- Keeps the inner rings of two ball bearings apart on the foot of a lift screw.
- Bearings: 6203, 17 x 40 x 12. The inner rings' shoulders are about Ø24.
- The housing holds the outer rings 6.0 apart by a shoulder of Ø35 bore.
- Shaft: Ø17, turning at up to 333 rpm.
- A shaft nut clamps the inner rings and this part with about 5 kN, more than the lift's 2,750 N.
- Greased, enclosed.
- Needed: 100 a year.

Only the length matters here. The outer rings stand 6.0 apart, so the spacer is 6.0 long. If it were longer, the screw would have axial play; if shorter, the nut would load the balls against each other.

The bore is 17.1, which slides over the Ø17 shaft. The outside is 23, so the end faces touch the inner rings only and stay 6 mm clear of the housing's shoulder. That leaves a wall of almost 3 mm and 186 mm² of face, and 5 kN presses with 27 MPa.

I use free-cutting steel, turned and parted off in one run from bar. Aluminium would carry the stress too, but steel keeps the clamped length better under the nut. The part is tumbled, because a burr on an end face would tilt a bearing ring.

CAD program (CadQuery, mm):

```python
"""Bearing spacer."""

import cadquery as cq

DECK_TOP = 175
FOOT_T = 20
FOOT_TOP = DECK_TOP + FOOT_T
STAGE_PLATE_Z = (226, 244, 262)
JOURNAL = 17
THRUST_H = STAGE_PLATE_Z[0] - FOOT_TOP
PULLEY_W = 30
PULLEY_Z = 143


def make_ring(bore, d, height):
    return cq.Workplane("XY").circle(d / 2).circle(bore / 2).extrude(height)


SLEEVES = {"Pulley sleeve": FOOT_TOP - PULLEY_Z - PULLEY_W, "Bearing spacer": THRUST_H - 25}  # lengths; the spindle's nut clamps through both
SLEEVE_BORE, SLEEVE_D = JOURNAL + 0.1, 23

result = make_ring(SLEEVE_BORE, SLEEVE_D, SLEEVES["Bearing spacer"])
```
